This is the spring of a prosthetic foot, leading from the ankle to the ball of the foot. The datum is the floor under the shin's axis. The ankle housing's flat underside crosses that axis 60 mm up and slopes down by 11° towards the toes; it reaches about 17 mm forward and takes two M8 bolts, 21 mm apart and 23 mm behind the axis along the slope. At the front a flat sole plate, with its top 24 mm up, takes two M5 bolts, 28 mm apart and 123 mm ahead of the axis. At heel strike two rubber wedges, each 20 mm wide and set over an M8 bolt's head, press up on the spring's underside from 4 to 37 mm behind the axis along the slope. The foot's shell leaves 58 mm of width, and less behind the rear bolts. A 150 kg wearer puts 1,766 N on the front bolts at every step, and the spring should give 10 to 15 mm there and return the energy. It has to last for years in a damp shoe. 1,500 feet a year.

The flat under the housing ends 9 mm ahead of the axis, so the load has a lever of 114 mm, or 201 N·m. With a width of 52 mm and about 5.4 mm of thickness there, that is 201 N·m / 253 mm³ = 790 MPa. Aluminium would yield, so the blade is 42CrMo4, hardened to 46 HRC, shot-peened for fatigue and coated against rust.

A leaf of even thickness would work hard only at its root. This one is milled to taper from 5.5 to 3 mm, following the bending moment, so most of its length stores energy. I estimate 12 mm of give and ½ × 1,766 N × 12 mm = 11 J, to be tested.

Bends of 70 mm radius lead into the flat ends. The rear is 5 mm thick under the housing, with two 9 mm holes; the front is flat round its 5.5 mm holes, so nuts sit square. A 6 mm split runs from the toe past the front bolts, and the corners are rounded at 14 mm to fit the shell.

The part in CadQuery (millimetres):

```python
"""Main blade."""

import math
import cadquery as cq


def sin(degrees):
    return math.sin(math.radians(degrees))


def cos(degrees):
    return math.cos(math.radians(degrees))


SIDES = (1, -1)
M5_HOLE = 5.5
M8_HOLE = 9
SOLE_Z = 20
SOLE_T = 4
SOLE_TOP = SOLE_Z + SOLE_T
SEAT_Z, SEAT_SLOPE, SEAT_FRONT, BLADE_TAIL = 60, 11, -14, 38        # its flat top under the housing, measured along the slope
HOUSING_FOOT = cq.Plane((0, 0, SEAT_Z), (1, 0, 0), (0, -sin(SEAT_SLOPE), cos(SEAT_SLOPE)))
BLADE_TOE, BLADE_TIP, BLADE_T, BLADE_ROOT, BLADE_FLAT = -146, 2, 3, 5.5, (-130, -104)       # the flat takes the sole's nuts
BLADE_BREAK, BLADE_BEND_R = -103, 70
BLADE_HALF, BLADE_CORNER, BLADE_SPLIT, BLADE_SPLIT_END = 26, 14, 6, -112
SOLE_BOLT_X, SOLE_BOLT_Y, ANKLE_BOLT_X, ANKLE_BOLT_AT, ANKLE_GRIP = 14, -123, 10.5, 23, 5
WEDGE_FRONT = 4


def blade_side():
    """The main blade from the side."""
    def seat(along, under=0):
        return HOUSING_FOOT.toWorldCoords((0, along, -under)).toTuple()[1:]

    points = [
        (BLADE_TOE, SOLE_TOP),
        (BLADE_BREAK, SOLE_TOP),
        seat(SEAT_FRONT, BLADE_ROOT),
        seat(WEDGE_FRONT, ANKLE_GRIP),
        seat(BLADE_TAIL, ANKLE_GRIP),
        seat(BLADE_TAIL),
        seat(SEAT_FRONT),
        *((y, SOLE_TOP + BLADE_T) for y in BLADE_FLAT[::-1]),
        (BLADE_TOE, SOLE_TOP + BLADE_TIP),
    ]
    bends = cq.selectors.BoxSelector((SOLE_BOLT_Y, 0, -1), (0, 2 * SEAT_Z, 1))
    return cq.Sketch().polygon(points + points[:1]).vertices(bends).fillet(BLADE_BEND_R)


blade = cq.Workplane("YZ").placeSketch(blade_side()).extrude(BLADE_HALF + 1, both=True)
sole_holes = (
    cq.Workplane("XY", origin=(0, 0, SOLE_Z))
    .pushPoints([(s * SOLE_BOLT_X, SOLE_BOLT_Y) for s in SIDES])
    .circle(M5_HOLE / 2)
    .extrude(20)
)
blade = blade.cut(sole_holes)

# laid so that the housing's seat is z = 0
blade = cq.Workplane(obj=blade.val().moved(cq.Location(HOUSING_FOOT).inverse))
size = blade.val().BoundingBox()

outline = (
    cq.Workplane("XY", origin=(0, size.center.y, 0))
    .rect(2 * BLADE_HALF, size.ylen)
    .extrude(30, both=True)
    .edges("|Z")
    .fillet(BLADE_CORNER)
)
split = (
    cq.Workplane("XY", origin=(0, size.ymin, 0))
    .slot2D(2 * (BLADE_SPLIT_END - size.ymin) + BLADE_SPLIT, BLADE_SPLIT, 90)
    .extrude(30, both=True)
)
ankle_holes = (
    cq.Workplane("XY")
    .pushPoints([(s * ANKLE_BOLT_X, ANKLE_BOLT_AT) for s in SIDES])
    .circle(M8_HOLE / 2)
    .extrude(-ANKLE_GRIP)
)

result = blade.intersect(outline).cut(split).cut(ankle_holes)
```
